Twelve tooth stacks, each 48 mm long, close into the stator ring of a servo motor with a 46 mm bore and an outside of 75.1 mm. Design the sheet they are built from; 34.2 million are needed a year. Each stack is 95 of these and one parting sheet, a part of its own, which ends it. Every stack gets its own coil before the ring is closed, and an aluminium frame is then shrunk round the ring, so neighbouring teeth must lock in line and carry the squeeze.

Each tooth carries about 0.41 mWb, alternating at 200 Hz at rated speed and 333 Hz at top speed. A plastic insulator sits on each end of the stack, with a peg of 1.2 mm radially by 2.2 mm across, centred 34.8 mm from the motor's axis. Both the winding machine and the shrinking fixture need something to clock the tooth by, and it may not stand out of the ring's outside.

At these frequencies solid iron would waste too much in eddy currents, so the tooth is built from 0.5 mm M400-50A sheet. Tens of millions a year call for a progressive die that also stacks the sheets.

The tooth is 6 mm wide: 0.41 mWb over 6 x 48 mm is 1.4 T. Its shoe widens to 10 mm, which leaves about 2 mm between neighbours at the bore.

Two round pegs of 1.5 mm, half-sheared by 0.25 mm, press into the pits of the next sheet, so the stack needs no weld or glue. The parting sheet is pierced through there instead, so it does not lock to the next stack in the die, and no peg stands out under the insulator. Both lie on the tooth's centreline, in line with the flux, so no current loop through them encloses it.

In the yoke a round tongue of 0.8 mm radius enters a groove 0.03 mm larger in the next tooth. A window of 1.4 x 2.4 mm takes the insulator's peg with 0.1 mm all round. A groove in the back, 1.6 mm wide and 0.6 mm deep, clocks the tooth.

The model, in build123d:

```python
"""Stator lamination."""

import functools
import math
from build123d import *

FLANGE = 80
FRONT_BORE_D = 75
TEETH = 12
LAMINATION_T, INTERLOCK_D, INTERLOCK_H = 0.5, 1.5, 0.25
STATOR_GRIP = 0.1
STATOR_D, STATOR_BORE_D = FRONT_BORE_D + STATOR_GRIP, 46
TOOTH_W, SHOE_W, SHOE_X, YOKE_X, SLOT_R = 6, 10, 24.1, 32.5, 0.3
TONGUE_AT, TONGUE_R, BACK_GROOVE_W, BACK_GROOVE_DEPTH = 35.5, 0.8, 1.6, 0.6
PEG_X = 34.8
PEG_W = 1.4
PEG_L = 2.4
TOOTH_INTERLOCKS = [(26.5, 0), (31.5, 0)]  # in line with the flux, so that no eddy current circles through them
LOW = (Align.CENTER, Align.CENTER, Align.MIN)


def polar(radius, angle):
    return radius * math.cos(math.radians(angle)), radius * math.sin(math.radians(angle))


def outline(corners):
    """A face through corners (x, y) or (x, y, radius)."""
    area = sum(a[0] * b[1] - a[1] * b[0] for a, b in zip(corners, corners[1:] + corners[:1]))
    with BuildSketch(mode=Mode.PRIVATE) as sketch:
        Polygon(*[c[:2] for c in (corners if area > 0 else corners[::-1])], align=None)
        for x, y, radius in (c for c in corners if len(c) == 3):
            fillet(sketch.vertices().sort_by_distance((x, y, 0))[0], radius)
    return sketch.face()


@functools.cache
def stator_section():
    half, outer, bore = 180 / TEETH, STATOR_D / 2, STATOR_BORE_D / 2
    with BuildSketch(mode=Mode.PRIVATE) as section:
        Circle(outer)
        Circle(bore, mode=Mode.SUBTRACT)
        Polygon((0, 0), polar(FLANGE, -half), polar(FLANGE, half), align=None, mode=Mode.INTERSECT)
        for side in (1, -1):
            slot = [(0, SHOE_W / 2), (SHOE_X, SHOE_W / 2), (SHOE_X, TOOTH_W / 2, SLOT_R), (YOKE_X, TOOTH_W / 2, SLOT_R), (YOKE_X, outer), (0, outer)]
            add(outline([(x, side * y, *r) for x, y, *r in slot]), mode=Mode.SUBTRACT)
        with Locations(polar(TONGUE_AT, half)):
            Circle(TONGUE_R)
        with Locations(polar(TONGUE_AT, -half)):
            Circle(TONGUE_R + 0.03, mode=Mode.SUBTRACT)
        with Locations((PEG_X, 0)):
            RectangleRounded(PEG_W, PEG_L, SLOT_R, mode=Mode.SUBTRACT)
        with Locations((outer, 0)):  # the winder and the shrinking fixture locate in this groove
            RectangleRounded(2 * BACK_GROOVE_DEPTH, BACK_GROOVE_W, SLOT_R, mode=Mode.SUBTRACT)
    return section.face()


section = stator_section()
interlocks = TOOTH_INTERLOCKS
parting = False  # True gives the parting sheet, pierced through in place of pegs and pits

with BuildPart() as part:
    extrude(section, amount=LAMINATION_T, dir=(0, 0, 1))
    with Locations(*interlocks):
        Cylinder(INTERLOCK_D / 2, LAMINATION_T if parting else INTERLOCK_H, align=LOW, mode=Mode.SUBTRACT)
        if not parting:
            with Locations((0, 0, LAMINATION_T)):
                Cylinder(INTERLOCK_D / 2, INTERLOCK_H, align=LOW)

result = part.part
```
